- Tub of a tabletop air unit, at most 130 x 110 x 60 mm. Drips on its face must stay out; air must get in.
- Datum: centre of the underside.
- Pump along y: axis x -26, z 19; y -36.5 to 20.5; 27 mm across, in 2 mm foam to be squeezed 30 %.
- Two valves, 13 x 31 x 15 mm: x -1.5 and 14.5, z 15, y -10.5 to 20.5.
- Cell, 18.6 x 68 mm: x 31.8, z 11.8, y ±34.
- A bridge clamps them at z 22.5; screws at (6.5, -16), (6.5, 26), (±46.5, 7.5).
- Air socket: ears at (±9.5, -38.5), z 14; plug through the -y wall at x 0, z 15.
- +y wall: USB-C at x 14, z 40; jack at x -14, z 40.9.
- Face: lens 110.5 x 93.5 x 2 mm, its top at z 49, on a 1 mm gasket; posts at (±46.5, ±24), z 34, screwed from below.
- Four feet, 10 mm across and 2 mm high, glued under the floor at (±32, ±28), keep it off the table.
- 20,000 a year.

Everything stands on the floor and goes in from above, so I mould one open ABS tub, 114 x 97 x 49 mm with R31 corners. It draws straight off its core; only the openings in the two end walls need slides.

The wall is 3 mm at the top, where a step carries the gasket inside a 1.3 mm rim. It thins to about 2.2 mm near the floor, because the outside drafts by 2° and the inside by 1°. The step lies 2.65 mm down, which squeezes the gasket to 0.65 mm under a flush lens.

Ribs 1.2 mm thick, cut to the shape of pump, valves and cell, cradle them, with gusseted stops at the ends of pump and cell. The pump's cradle has a radius of 14.9 mm and leaves its foam 1.4 mm. The four corner towers are bored from below, so the face has no screws, and a recess on top locates each post. Air enters through six slots in the floor, away from drips.

The part in CadQuery (millimetres):

```python
"""Housing."""

import math
import cadquery as cq

DRAFT = 0.6
LUG_REACH = 5.4
UNIT_WIDTH = 114
UNIT_HEIGHT = 97
UNIT_DEPTH = 49
UNIT_R = 31
WALL = 2
RIM = 1.3
RIM_R = 0.8
UNIT_DRAFT = 1
TUB_DRAFT = 2
TOP_WALL = 3
GASKET_THICK = 1
GASKET_SQUEEZE = 0.35
LENS_THICK = 2
LEDGE_Z = UNIT_DEPTH - LENS_THICK - GASKET_THICK + GASKET_SQUEEZE
BOARD_TOP = 38.4
TOWER_X, TOWER_TOP, TOWER_BORE_R, BOSS_R = 46.5, 34, 3.1, 2.9
CASE_SCREWS = [(x * TOWER_X, y * 24) for x in (1, -1) for y in (1, -1)]
VENTS, VENT_SIZE = [(-10 + 5 * k, 35) for k in range(6)], (10, 2)
USB_X = 14
USB_Z = BOARD_TOP + 1.6
JACK_X = -14
JACK_Z = BOARD_TOP + 2.5
JACK_HOLE_D = 9
AIR_Z = 15  # height of the air line in the tub
PUMP_X = -26
PUMP_Z = 19
PUMP_HEAD_R = 13.5
PUMP_HEAD = 26
MOTOR_LENGTH = 31
NOZZLE_ROOT = 20.5
SLEEVE_FOAM = 2
SOLENOID_XS = (-1.5, 14.5)
SOLENOID_SIZE = (13, 31, 15)
CELL_X = 31.8
CELL_Z = 11.8
CELL_R = 9.3
CELL_LENGTH = 68
RETAINER_Z = AIR_Z + SOLENOID_SIZE[2] / 2
RETAINER_SPAN = (-4, 19)
RETAINER_SCREWS = [(sum(SOLENOID_XS) / 2, y) for y in (-16, 26)] + [(side * TOWER_X, sum(RETAINER_SPAN) / 2) for side in (1, -1)]
SOCKET_SCREWS = [(side * 9.5, -38.5) for side in (1, -1)]
EAR_THICK = 2
CRADLE_YS, CRADLE_R, RIB = (-2, 17), PUMP_HEAD_R + 0.7 * SLEEVE_FOAM, 1.2  # the foam is squeezed by 30 %
STOP_WIDTH, STOP_GUSSET, STOP_GAP = 8, 5, 1  # at the ends of pump and cell


def turned(corners):
    """A round body from its half section: (radius, z) about Z."""
    return cq.Workplane("XZ").polyline(corners).close().revolve(360, (0, 0, 0), (0, 1, 0))


def drafted(length):
    return length * math.tan(math.radians(DRAFT))


def post(radius, z0, z1, draft=DRAFT):
    """Upright and round, with this radius at z1, widening toward z0."""
    return turned([(0, z0), (radius + abs(z1 - z0) * math.tan(math.radians(draft)), z0), (radius, z1), (0, z1)])


def rib(length, thick, z0, z1):
    return cq.Workplane("XY", origin=(0, 0, z0)).rect(length, thick + drafted(z1 - z0)).extrude(z1 - z0, taper=DRAFT)


def placed(body, places):
    """Copies of a body at places (x, y)."""
    return cq.Workplane("XY").pushPoints(places).eachpoint(lambda loc: body.val().moved(loc))


def unit_plan(inset=0):
    return (
        cq.Sketch()
        .rect(UNIT_WIDTH - 2 * inset, UNIT_HEIGHT - 2 * inset)
        .vertices()
        .fillet(UNIT_R - inset)
        .reset()
    )


def tub_block():
    return (
        cq.Workplane("XY", origin=(0, 0, UNIT_DEPTH))
        .placeSketch(unit_plan())
        .extrude(-UNIT_DEPTH, taper=TUB_DRAFT)
        .faces("<Z")
        .edges()
        .fillet(2 * WALL)
    )


def tub_room():
    """The tub's inside, with the step for the lens."""
    top = cq.Workplane("XY", origin=(0, 0, UNIT_DEPTH))
    room = (
        top.placeSketch(unit_plan(TOP_WALL))
        .extrude(-(UNIT_DEPTH - WALL), combine=False, taper=UNIT_DRAFT)
        .faces("<Z")
        .edges()
        .fillet(WALL)
    )
    step = top.placeSketch(unit_plan(RIM)).extrude(-(UNIT_DEPTH - LEDGE_Z), combine=False, taper=UNIT_DRAFT)
    return room.union(step)


def wall_openings(side):
    """Through the -y wall (-1): the hose plug. Through the +y wall (1): a USB-C plug and a 3.5 mm jack plug."""
    if side < 0:
        plugs = cq.Sketch().push([(0, AIR_Z)]).circle(LUG_REACH + 0.4).reset()
    else:
        plugs = (
            cq.Sketch()
            .push([(USB_X, USB_Z)])
            .rect(12.6, 6.8)
            .reset()
            .vertices()
            .fillet(2.5)
            .reset()
            .push([(JACK_X, JACK_Z)])
            .circle(JACK_HOLE_D / 2)
            .reset()
        )
    return (
        cq.Workplane("XZ", origin=(0, side * (UNIT_HEIGHT / 2 - TOP_WALL - 1.5), 0))
        .placeSketch(plugs)
        .extrude(-side * 30, taper=-UNIT_DRAFT)
    )


def end_stop(top):
    """A rib across X with two gussets behind it, toward +Y."""
    gusset = rib(STOP_GUSSET, RIB, WALL, top).rotate((0, 0, 0), (0, 0, 1), 90)
    return rib(STOP_WIDTH, RIB, WALL, top).union(
        placed(gusset, [(side * STOP_WIDTH / 3, STOP_GUSSET / 2) for side in (1, -1)])
    )


def lying_cylinder(x, z, radius, length):
    return cq.Workplane("XZ", origin=(x, 0, z)).circle(radius).extrude(length / 2, both=True)


solenoid_under, middle = AIR_Z - SOLENOID_SIZE[2] / 2, sum(SOLENOID_XS) / 2
housing = tub_block().faces(">Z").edges().fillet(RIM_R).cut(tub_room())
for side in (1, -1):
    housing = housing.cut(wall_openings(side))

# cradles of the pump, the solenoid valves and the cell
housing = housing.union(placed(rib(27, RIB, WALL, PUMP_Z - 8), [(PUMP_X, y) for y in CRADLE_YS]))
housing = housing.cut(lying_cylinder(PUMP_X, PUMP_Z, CRADLE_R, 50))
housing = housing.union(placed(rib(31.5, RIB, WALL, solenoid_under + 2.5), [(middle, y) for y in CRADLE_YS]))
for x in SOLENOID_XS:
    housing = housing.cut(
        cq.Workplane("XY").box(SOLENOID_SIZE[0] + 0.2, 50, SOLENOID_SIZE[2]).translate((x, 0, AIR_Z))
    )
housing = housing.union(placed(rib(15, RIB, WALL, CELL_Z - 4.5), [(CELL_X, y) for y in (-27, -8, 8, 27)]))
housing = housing.cut(lying_cylinder(CELL_X, CELL_Z, CELL_R, CELL_LENGTH))
for x, front, length, top in (
    (CELL_X, CELL_LENGTH / 2, CELL_LENGTH, CELL_Z - 4),
    (PUMP_X, NOZZLE_ROOT, PUMP_HEAD + MOTOR_LENGTH, PUMP_Z - 8.5),
):
    stop = end_stop(top)
    housing = housing.union(stop.translate((x, front + STOP_GAP, 0)))
    housing = housing.union(
        stop.rotate((0, 0, 0), (0, 0, 1), 180).translate((x, front - length - STOP_GAP, 0))
    )

# bosses and screw towers
for places, top in ((RETAINER_SCREWS, RETAINER_Z), (SOCKET_SCREWS, AIR_Z - EAR_THICK / 2)):
    pilot = turned([(0, WALL), (1.05, WALL), (1.15, top - 0.5), (1.5, top), (0, top)])
    housing = housing.union(placed(post(BOSS_R, WALL, top), places)).cut(placed(pilot, places))
housing = housing.union(placed(post(TOWER_BORE_R + 1.3, WALL, TOWER_TOP + 1), CASE_SCREWS))
housing = housing.union(
    placed(rib(4.4, RIB - 0.2, WALL, TOWER_TOP - 2), [(x + math.copysign(4.8, x), y) for x, y in CASE_SCREWS])
)
housing = housing.cut(placed(post(TOWER_BORE_R, 0, TOWER_TOP - 2), CASE_SCREWS))
housing = housing.cut(placed(post(BOSS_R + 0.25, TOWER_TOP + 1, TOWER_TOP, 10), CASE_SCREWS))
housing = housing.cut(
    cq.Workplane("XY").pushPoints(CASE_SCREWS).circle(1.6).extrude(1.5 * TOWER_TOP, both=True)
)
housing = housing.cut(cq.Workplane("XY").pushPoints(VENTS).slot2D(*VENT_SIZE, 90).extrude(WALL))

result = housing
```
